Air and grit at 7 bar enter a rotary pipe blaster through this part, which also presses its rotary seal together. Its front end bears on a carbide washer, 18 × 30.5 mm and 4 thick; take the washer's rear face as datum. A fixed cover has a G1 thread from 0.85 to 15.85 mm behind the datum and a 30.8 mm bore ahead of it. A G1 lock nut, 10 mm thick, sits against the cover's back. Turning the part at 5 Nm must squeeze the seal with about 0.75 kN, or 3 kN if someone overdoes it, and it must follow 1.5 mm of seal wear. At the rear a hose coupling screws on by a G1 thread 11 mm long, with a 22 × 33 mm gasket, 3 thick and squeezed by 0.5, on a seat 15 mm inside its mouth. A rubber tube, 24.9 mm outside and 3 thick, lines the passage. 120 a year are needed.

One turned piece with a G1 thread at each end and a hexagon between them does it. The 25 mm bore takes the rubber tube, so grit never meets the steel.

In front, a 30 mm nose passes the cover's bore and reaches the washer. The thread starts 4 mm back, which leaves about 2 mm of take-up before its cone meets the bore. The hexagon starts 29.5 mm from the nose, 3.65 behind the lock nut, so it doesn't stop that travel.

The hexagon is 36 across flats and 7 wide, milled on a 41 mm collar. The lock nut and the coupling leave 12.15 mm between them for the spanner, and 10.65 after 1.5 mm of wear. A common one is about 13 thick, so it takes a thin one, 8 mm at most. Behind it, 14 mm reaches the coupling's gasket and gives 9 mm of engaged thread.

The thinnest wall is at the 29.8 mm thread reliefs, 2.4 mm. Even 3 kN over their 207 mm² makes only 15 MPa, so S235 is ample. Zinc plating keeps the threads free for regular adjusting.

The part in CadQuery (millimetres):

```python
"""Nipple."""

from math import cos, pi
import cadquery as cq

EDGE = 0.5  # the usual chamfer
G1 = 33.25
NIPPLE_LENGTH = 50.5
NIPPLE_NOSE_D = 30
NIPPLE_NOSE = 4
NIPPLE_BORE = 25
NIPPLE_FLATS, NIPPLE_COLLAR_D, NIPPLE_COLLAR_AT, NIPPLE_COLLAR_T = 36, 41, 29.5, 7
NIPPLE_RELIEF_D, NIPPLE_RELIEF = 29.8, 3.5

COLLAR_FRONT, COLLAR_BACK = -NIPPLE_COLLAR_AT, -NIPPLE_COLLAR_AT - NIPPLE_COLLAR_T

# The closed outline (diameter, z), chamfers included
NIPPLE = [
    (NIPPLE_BORE, 0),
    (NIPPLE_NOSE_D - 2 * 0.3, 0),
    (NIPPLE_NOSE_D, -0.3),
    (NIPPLE_NOSE_D, 1.5 - NIPPLE_NOSE),
    (G1, -NIPPLE_NOSE),
    (G1, COLLAR_FRONT + NIPPLE_RELIEF),
    (NIPPLE_RELIEF_D, COLLAR_FRONT + NIPPLE_RELIEF),
    (NIPPLE_RELIEF_D, COLLAR_FRONT),
    (NIPPLE_COLLAR_D - 2 * EDGE, COLLAR_FRONT),
    (NIPPLE_COLLAR_D, COLLAR_FRONT - EDGE),
    (NIPPLE_COLLAR_D, COLLAR_BACK + EDGE),
    (NIPPLE_COLLAR_D - 2 * EDGE, COLLAR_BACK),
    (NIPPLE_RELIEF_D, COLLAR_BACK),
    (NIPPLE_RELIEF_D, COLLAR_BACK - NIPPLE_RELIEF),
    (G1, COLLAR_BACK - NIPPLE_RELIEF),
    (G1, -NIPPLE_LENGTH + 1.6),
    (G1 - 2 * 1.6, -NIPPLE_LENGTH),
    (NIPPLE_BORE, -NIPPLE_LENGTH),
]

nipple_hexagon = (
    cq.Workplane("XY")
    .polygon(6, NIPPLE_FLATS / cos(pi / 6))
    .extrude(-NIPPLE_LENGTH)
)

result = (
    cq.Workplane("XZ")
    .polyline([(d / 2, z) for d, z in NIPPLE])
    .close()
    .revolve(360, (0, 0), (0, 1))
    .intersect(nipple_hexagon)
)
```
